- Holds the rear guide of a recoiling disruptor barrel beside a robot's forearm tube.
- Datum: the tube's axis; x outward, z up, y along both axes.
- Tube: 34 mm outside, 28 inside, painted aluminium 7075-T6. It must not be drilled, and a 27.8 mm nut runs inside it, past this part.
- Barrel: 22 mm, axis at x 36, z 42. It slides 75 mm back at each shot in a bought flanged bush, 25 mm outside and 12 long behind its flange.
- A rubber ring, 36 mm outside, comes to rest against this part's rear face when the barrel runs out again, pressed by a 60 N spring.
- The recoil is braked 19 mm below the barrel's axis, so each shot presses the bush down with up to 950 N.
- Must slide on from the tube's front end and be set along it.
- 25 a year.

The tube can't be drilled, so the part has to grip it by friction, while the barrel must run free. I therefore slit only the tube's ring. The barrel's eye stays whole, and tightening the screw doesn't pinch the bush.

Both axes are parallel, so one outline cut from 12 mm 6061-T6 plate does it, as thick as the bush is long. The bush's hole is reamed to 25 mm. Its eye has a 17 mm radius, which also gives the rubber ring a face to rest on.

The 950 N acts 36 mm from the tube and twists the clamp with 34 N m. One M6 screw, 28 mm out, pulls with about 6 kN and presses each half of the ring on the tube with roughly 14 kN. At 0.15 friction that holds about 70 N m. Spread evenly, it is 34 MPa on the tube, which stresses the 3 mm wall to about 190 MPa and narrows the bore by less than 0.1 mm. The nut has 0.2 mm of play. The slit is 3 mm wide, and the thread is in the thicker upper half.

That screw sets the size of the lower ear. If the ear ends at z -9, it is 7.5 mm thick, and 6 kN acting 7.4 mm from its root bends it with 44 N m, which is nearly 400 MPa. 6061-T6 yields at about 275 MPa, so such an ear starts to bend for good at about 4 kN. The ear therefore reaches down to z -14 and is 12.5 mm thick. The screw then acts 11 mm from the root and bends it with 66 N m, which is about 210 MPa. The screw is an M6x25, and 9.5 mm of it is in the thread.

The model, in FreeCAD:

```python
"""Barrel clamp."""

import math
import FreeCAD as App
import Part
from FreeCAD import Vector

Y, Z = Vector(0, 1, 0), Vector(0, 0, 1)


def polar(r, degrees):
    return r * math.cos(math.radians(degrees)), r * math.sin(math.radians(degrees))


PITCH = {3: 0.5, 4: 0.7, 5: 0.8, 6: 1, 8: 1.25, 10: 1.5, 12: 1.75, 16: 2}
CLEAR = {3: 3.4, 4: 4.5, 5: 5.5, 6: 6.6, 8: 9, 10: 11}
TUBE_D = 34
BARREL_AT = (36, 42)
BARREL_D = 22
CLAMP_T = 12
BARREL_PINCH = 28
BARREL_BUSH_D = 25


def lobed(a, b, circles):
    """The outline of a band led anticlockwise round circles (x, z, r), extruded from y = a to b."""
    normals = []
    for (u, v, r), (u2, v2, r2) in zip(circles, circles[1:] + circles[:1]):
        normals.append(math.degrees(math.atan2(v2 - v, u2 - u) - math.acos((r - r2) / math.hypot(u2 - u, v2 - v))))
    corners = []
    for k, (u, v, r) in enumerate(circles):
        turn = (normals[k] - normals[k - 1]) % 360
        arc = []
        for f in (0, 0.5, 1):
            du, dv = polar(r, normals[k - 1] + turn * f)
            arc.append(Vector(u + du, a, v + dv))
        corners.append(arc)
    edges = []
    for here, after in zip(corners, corners[1:] + corners[:1]):
        edges.append(Part.Arc(*here).toShape())
        edges.append(Part.makeLine(here[-1], after[0]))
    return Part.Face(Part.Wire(edges)).extrude(Y * (b - a))


def block(x0, x1, y0, y1, z0, z1):
    return Part.makeBox(x1 - x0, y1 - y0, z1 - z0, Vector(x0, y0, z0))


def tapped(face, floor, d, x):
    """Blind thread up from face to floor; the tap drill goes three pitches deeper and leaves its point."""
    depth, core = floor - face, (d - PITCH[d]) / 2
    drilled = depth + 3 * PITCH[d]
    thread = Part.makeCylinder(d / 2, depth, Vector(x, 0, face), Z)
    drill = Part.makeCylinder(core, drilled, Vector(x, 0, face), Z)
    point = Part.makeCone(core, 0, 0.6 * core, Vector(x, 0, face + drilled), Z)
    return thread.multiFuse([drill, point])


(x, z), half = BARREL_AT, CLAMP_T / 2
clamp = lobed(-half, half, [(0, 0, TUBE_D / 2 + 5), (x, z, BARREL_D / 2 + 6)])
# the lower ear is deep enough for the screw's 6 kN
clamp = clamp.fuse(block(0, BARREL_PINCH + 7, -half, half, -14, 16)).removeSplitter()
clamp = clamp.cut(Part.makeCylinder(TUBE_D / 2, CLAMP_T, Vector(0, -half, 0), Y))
clamp = clamp.cut(Part.makeCylinder(BARREL_BUSH_D / 2, CLAMP_T, Vector(x, -half, z), Y))
clamp = clamp.cut(block(0, BARREL_PINCH + 10, -half, half, -1.5, 1.5))
clamp = clamp.cut(Part.makeCylinder(CLEAR[6] / 2, 14, Vector(BARREL_PINCH, 0, -14), Z))
clamp = clamp.cut(tapped(0, 13, 6, BARREL_PINCH))

result = clamp.removeSplitter()
Part.show(result)
```
